- Carries the servo arm and turns the position sensor. Heights from the servo's underside.
- Arm: 15-tooth, 3.9 mm spline, about 3 mm of it above the case at z 23.7; M2 screw.
- Bearings: 4 mm bore at z 20.7 to 22.7, fitted over the spline; 2 mm bore at z 11.4 to 13.7.
- Driven 2.75:1 by an 8-tooth pinion, module 0.3, 20 degrees, shift +0.65, at 4.5 mm centres, toothed from z 17.1 to 20.0. Room 7.2 mm wide.
- Axial pushes go into a half ring at z 17.3, 5.2 mm across, not into the bearings.
- Sensor: D-hole 1.5 mm, 1.2 across the flat, z 9.3 to 11.2. No angular play.
- It drops in from above, past wheel tips 1.12 mm from its axis.
- Stall: 0.31 N m, with 31 N sideways at the spline's end; 51 N at the lower bearing.
- 5,000 a year.

A separate gear would need a key in a shaft this thin, so gear, journals and spline are one piece. It is turned from 16MnCr5, milled at the spline and flat, hobbed, case-hardened and ground on the journals.

The ratio gives 22 teeth. Their shift of −0.65 answers the pinion's, and the 6.82 mm tip circle clears the room by 0.19 mm a side. The gear's underside stands on the half ring. A shoulder at z 20.6 stays 0.1 mm below the upper bearing.

Below the gear the lower journal is 1.995 mm, so it slips past the wheels with 0.12 mm to spare. The neck is 1.9 mm and ends in an R0.4 fillet under the gear. At the fillet's foot a stall gives 51 N × 4.35 mm / 0.67 mm³ = 330 MPa.

The foot measures 1.24 mm across its flat, 0.04 mm tight in the sensor, with a 0.3 mm lead-in. The M2 thread is 4 mm deep.

CAD program (CadQuery, mm):

```python
"""Output shaft."""

import math
import cadquery as cq

MODULE = 0.3
WHEEL_BACKLASH = (0.05, 0.03, 0.03, 0.02, 0.015)  # off the wheels and the output gear: most in the fast meshes, whose play hardly reaches the output
# Gears are (teeth, shift, tip_d, angle)
FAST_PINION, SLOW_PINION, LAST_PINION = (7, 0.45, 2.87, 25), (7, 0.6, 2.94, 20), (8, 0.65, 3.28, 20)
PINIONS = [FAST_PINION, FAST_PINION, SLOW_PINION, SLOW_PINION, LAST_PINION]
WHEEL_TEETH, WHEEL_DS, FACES = (23, 23, 22, 22, 22), (6.88, 6.76, 6.72, 6.72, 6.82), (0.5, 0.5, 0.7, 1.6, 2.6)
OUTPUT_Y, MOTOR_CENTRES, PIN_CENTRES, OUTPUT_CENTRES = 5.85, 4.35, 4.3, 4.5
REAR_PIN_Y = OUTPUT_Y - OUTPUT_CENTRES
FRONT_PIN_Y = REAR_PIN_Y - PIN_CENTRES
MOTOR_Y = FRONT_PIN_Y - MOTOR_CENTRES
AXES_Y = [MOTOR_Y, FRONT_PIN_Y, REAR_PIN_Y, FRONT_PIN_Y, REAR_PIN_Y, OUTPUT_Y]
DECK_Z, LEVEL_GAP, END_PLAY = 13, 0.2, 0.1
LEVELS = [DECK_Z + LEVEL_GAP * (k + 1) + sum(FACES[:k]) for k in range(5)]  # underside of each wheel, and of the output gear
UPPER_BEARING, LOWER_BEARING = (4, 7, 2), (2, 6, 2.3)
JOURNAL_PLAY = 0.005
JOURNAL_D, LOWER_JOURNAL_D = UPPER_BEARING[0] - JOURNAL_PLAY, LOWER_BEARING[0] - JOURNAL_PLAY
UPPER_BEARING_Z = 20.7
SPLINE_TEETH, SPLINE_D, SPLINE_ROOT_D, SPLINE_L, SPLINE_TOP_Z, SPLINE_CHAMFER = 15, 3.9, 3.2, 3.2, 26.8, 0.35
ARM_SCREW_D = 2
ARM_CSK_D = 2.4
ARM_THREAD_L, ARM_DRILL_D, ARM_DRILL_L = 4, 1.6, 5.2
RELIEF_W = 0.7
SHOULDER_D = 4.8
SHOULDER_Z = UPPER_BEARING_Z - END_PLAY  # the shaft floats, so the case screws cannot preload the bearings
NECK_D, NECK_R, NECK_Z = 1.9, 0.4, LEVELS[2]  # all of the shaft below its gear drops past the wheels' tips with 0.12 to spare
FOOT_D, SHAFT_FOOT_Z, FLAT_L, FLAT_ACROSS = 1.49, 9.5, 1.75, 1.24  # the flat sits 0.04 tight in the potentiometer, for the 0.34 degree dead band
LEAD_IN = 0.3


def involute(angle):
    return math.tan(angle) - angle


def wheel_gear(mesh):
    """The wheel of a mesh, with the profile shift that closes it on its pinion at their centre distance."""
    pinion_teeth, pinion_shift, _, pinion_angle = PINIONS[mesh]
    centres = abs(AXES_Y[mesh + 1] - AXES_Y[mesh])
    angle, teeth = math.radians(pinion_angle), pinion_teeth + WHEEL_TEETH[mesh]
    working = math.acos(MODULE * teeth / 2 * math.cos(angle) / centres)
    shifts = (involute(working) - involute(angle)) * teeth / (2 * math.tan(angle))
    return WHEEL_TEETH[mesh], round(shifts - pinion_shift, 3), WHEEL_DS[mesh], pinion_angle


def gear_outline(gear, thinning, z):
    """Involute teeth, the first on +x; each flank is two arcs through five points of the involute."""
    teeth, shift, tip_d, angle = gear
    angle = math.radians(angle)
    pitch_r = MODULE * teeth / 2
    base_r, root_r, tip_r = pitch_r * math.cos(angle), pitch_r - MODULE * (1.25 - shift), tip_d / 2
    thickness = MODULE * (math.pi / 2 + 2 * shift * math.tan(angle)) - thinning
    base_half = thickness / (2 * pitch_r) + involute(angle)
    pitch = 2 * math.pi / teeth

    def polar(r, a):
        return r * math.cos(a), r * math.sin(a)

    def flank(share, side, turn):
        pressure = math.atan(share * math.sqrt((tip_r / base_r) ** 2 - 1))
        return polar(base_r / math.cos(pressure), turn + side * (base_half - involute(pressure)))

    outline = cq.Workplane("XY", origin=(0, 0, z)).moveTo(*polar(root_r, -base_half))
    for k in range(teeth):
        turn = k * pitch
        outline = (
            outline.lineTo(*flank(0, -1, turn))
            .threePointArc(flank(0.4, -1, turn), flank(0.6, -1, turn))
            .threePointArc(flank(0.8, -1, turn), flank(1, -1, turn))
            .threePointArc(polar(tip_r, turn), flank(1, 1, turn))
            .threePointArc(flank(0.8, 1, turn), flank(0.6, 1, turn))
            .threePointArc(flank(0.4, 1, turn), flank(0, 1, turn))
            .lineTo(*polar(root_r, turn + base_half))
            .threePointArc(polar(root_r, turn + pitch / 2), polar(root_r, turn + pitch - base_half))
        )
    return outline.close()


def turned(points):
    """Turned piece, from the (radius, height) points of its half section."""
    return cq.Workplane("XZ").polyline(points).close().revolve(360, (0, 0, 0), (0, 1, 0))


journal_r, lower_r, foot_r, neck_r = JOURNAL_D / 2, LOWER_JOURNAL_D / 2, FOOT_D / 2, NECK_D / 2
spline_z, flat_top = SPLINE_TOP_Z - SPLINE_L, SHAFT_FOOT_Z + FLAT_L
shaft = turned([
    (0, SHAFT_FOOT_Z), (foot_r - LEAD_IN, SHAFT_FOOT_Z), (foot_r, SHAFT_FOOT_Z + LEAD_IN), (foot_r, flat_top),
    (lower_r, flat_top + LEAD_IN), (lower_r, NECK_Z - LEAD_IN), (neck_r, NECK_Z), (neck_r, LEVELS[4]),
    (SHOULDER_D / 2, LEVELS[4]), (SHOULDER_D / 2, SHOULDER_Z), (journal_r, SHOULDER_Z),
    (journal_r, spline_z - RELIEF_W - LEAD_IN), (journal_r - LEAD_IN, spline_z - RELIEF_W), (SPLINE_ROOT_D / 2, spline_z - RELIEF_W),
    (SPLINE_ROOT_D / 2, spline_z), (SPLINE_D / 2, spline_z), (SPLINE_D / 2, SPLINE_TOP_Z - SPLINE_CHAMFER),
    (SPLINE_D / 2 - SPLINE_CHAMFER, SPLINE_TOP_Z), (0, SPLINE_TOP_Z)])
shaft = (
    shaft.edges("%CIRCLE")
    .filter(lambda e: math.isclose(e.radius(), neck_r, rel_tol=1e-6))
    .sort(lambda e: e.Center().z)[-1]
    .fillet(NECK_R)
)
shaft = shaft.union(gear_outline(wheel_gear(4), WHEEL_BACKLASH[4], LEVELS[4]).extrude(FACES[4]))

# Right-angled vee grooves of the spline
groove = (
    cq.Workplane("XY")
    .polyline([(0, 0), (SPLINE_CHAMFER, -SPLINE_CHAMFER), (SPLINE_CHAMFER, SPLINE_CHAMFER)])
    .close()
    .extrude(SPLINE_L)
    .val()
)
grooves = (
    cq.Workplane("XY", origin=(0, 0, spline_z))
    .polarArray(SPLINE_ROOT_D / 2, 180, 360, SPLINE_TEETH)
    .eachpoint(lambda loc: groove.moved(loc), True)
)
shaft = shaft.cut(grooves)

shaft = (
    shaft.faces(">Z").workplane(origin=(0, 0, SPLINE_TOP_Z))
    .cskHole(ARM_SCREW_D, ARM_CSK_D, 90, ARM_THREAD_L)
    .faces(">Z").workplane(origin=(0, 0, SPLINE_TOP_Z))
    .hole(ARM_DRILL_D, ARM_DRILL_L)
)
flat = (
    cq.Workplane("XY")
    .box(foot_r, 2 * foot_r, FLAT_L, centered=(False, True, False))
    .translate((-FLAT_ACROSS, 0, SHAFT_FOOT_Z))
)
result = shaft.cut(flat)
```
